Needed: the end cap that joins an outrunner motor's rotating ring to its shaft and carries the propeller mount. Heights are from the motor's underside.

- Steel ring: bore 32, outside 35, upper end at 27.5. Its magnets end at 25.
- Fixed winding: up to 26.7, within radius 13. The stator is 28 in diameter.
- Thrust washer on the shaft: 5.6 in diameter, top at 28.95. It needs 0.05 of play.
- Shaft: 4.004 in diameter, ends at 39. It has a flat 3 long, centred at 36.5 and 1.4 from the axis.
- Propeller mount: 21 in diameter, sits at 34. It has a 9 mm bore 5.3 deep for centring, and three M2.5 screws at radius 7.4 that reach down to 29.

The cap passes 0.25 N m and 15 N at 7,700 rpm. Cooling air must get through it. We build 1,600 a year.

At 7,700 rpm, ring, shaft and propeller mount must share one axis. The cap is therefore turned from aluminium 6061, with the ring's spigot and the shaft bore cut in one chucking.

The spigot is 32.05 mm, pressed into the 32 mm ring, and its lower end at 25 mm is a stop for the magnets. The shaft bore is 3.98 mm and 10 mm long, also a press fit. An M2.5 grub screw bears on the shaft's flat as a second hold.

Inside, a 30 mm recess clears the stator. Its roof at 29 mm gives the washer its 0.05 mm and the winding 2.3 mm. That leaves 5 mm of metal for the three M2.5 threads, two diameters deep. The neck that holds the grub screw is turned to 8.96 mm, so it also centres the propeller mount.

Six 4 mm vents lie at radius 12.8. Their inner edges are at 10.8, just outside the mount, so it doesn't cover them.

The model, in FreeCAD:

```python
"""Bell cap."""

import math
import FreeCAD as App
import Part
from FreeCAD import Vector

LEAD_IN = 0.3
MOTOR_D = 35
SHAFT_D = 4
CAP_BORE = SHAFT_D - 0.02  # pressed on the shaft
RING_Z, RING_H, RING_BORE = 10, 17.5, 32
MAGNET_Z = 11
MAGNET_H = 14
CAP_SPIGOT_Z, CAP_SEAT_Z = MAGNET_Z + MAGNET_H, RING_Z + RING_H
CAP_SPIGOT_D, CAP_RECESS_D, CAP_ROOF_Z = RING_BORE + 0.05, 30, 29
CAP_EDGE_Z, CAP_TOP_Z, CAP_TOP_D = 30, 34, 21
PILOT_D, PILOT_TOP_Z = 8.96, 39
VENTS, VENT_R, VENT_D = 6, 12.8, 4
GRUB_D, GRUB_Z, GRUB_L, GRUB_ANGLE = 2.5, 36.5, 3, 60
SHAFT_FLAT = 1.4
CARRIER_SCREW_R = 7.4
CARRIER_SCREW_D = 2.5
CARRIER_SCREW_ANGLES = (0, 120, 240)


def polar(r, angle):
    return r * math.cos(math.radians(angle)), r * math.sin(math.radians(angle))


CAP_OUTSIDE = [(PILOT_D / 2 - LEAD_IN, PILOT_TOP_Z), (PILOT_D / 2, PILOT_TOP_Z - LEAD_IN), (PILOT_D / 2, CAP_TOP_Z), (CAP_TOP_D / 2, CAP_TOP_Z),
               (MOTOR_D / 2, CAP_EDGE_Z), (MOTOR_D / 2, CAP_SEAT_Z)]
CAP_SPIGOT = [(CAP_SPIGOT_D / 2 - LEAD_IN, CAP_SPIGOT_Z), (CAP_SPIGOT_D / 2, CAP_SPIGOT_Z + LEAD_IN), (CAP_SPIGOT_D / 2, CAP_SEAT_Z)]
CAP_RECESS = [(CAP_RECESS_D / 2, CAP_SPIGOT_Z), (CAP_RECESS_D / 2, CAP_ROOF_Z), (CAP_BORE / 2, CAP_ROOF_Z)]
CARRIER_HOLES = [polar(CARRIER_SCREW_R, angle) for angle in CARRIER_SCREW_ANGLES]
VENT_HOLES = [polar(VENT_R, 360 * (n + 0.5) / VENTS) for n in range(VENTS)]
GRUB_SEAT = Vector(*polar(SHAFT_FLAT + GRUB_L, GRUB_ANGLE), GRUB_Z)

profile = [*CAP_SPIGOT, *CAP_OUTSIDE[::-1], (CAP_BORE / 2, PILOT_TOP_Z), *CAP_RECESS[::-1]]
points = [Vector(x, 0, z) for x, z in profile]
cap = Part.Face(Part.makePolygon(points + points[:1])).revolve(Vector(0, 0, 0), Vector(0, 0, 1), 360)

holes = [Part.makeCylinder(VENT_D / 2, PILOT_TOP_Z, Vector(x, y, 0)) for x, y in VENT_HOLES]
holes += [Part.makeCylinder(CARRIER_SCREW_D / 2, PILOT_TOP_Z, Vector(x, y, 0)) for x, y in CARRIER_HOLES]
grub_axis = Vector(*polar(1, GRUB_ANGLE), 0)
grub_reach = GRUB_L + 0.5
holes.append(Part.makeCylinder(GRUB_D / 2, 2 * grub_reach, GRUB_SEAT - grub_axis * grub_reach, grub_axis))

result = cap.cut(holes)
Part.show(result)
```
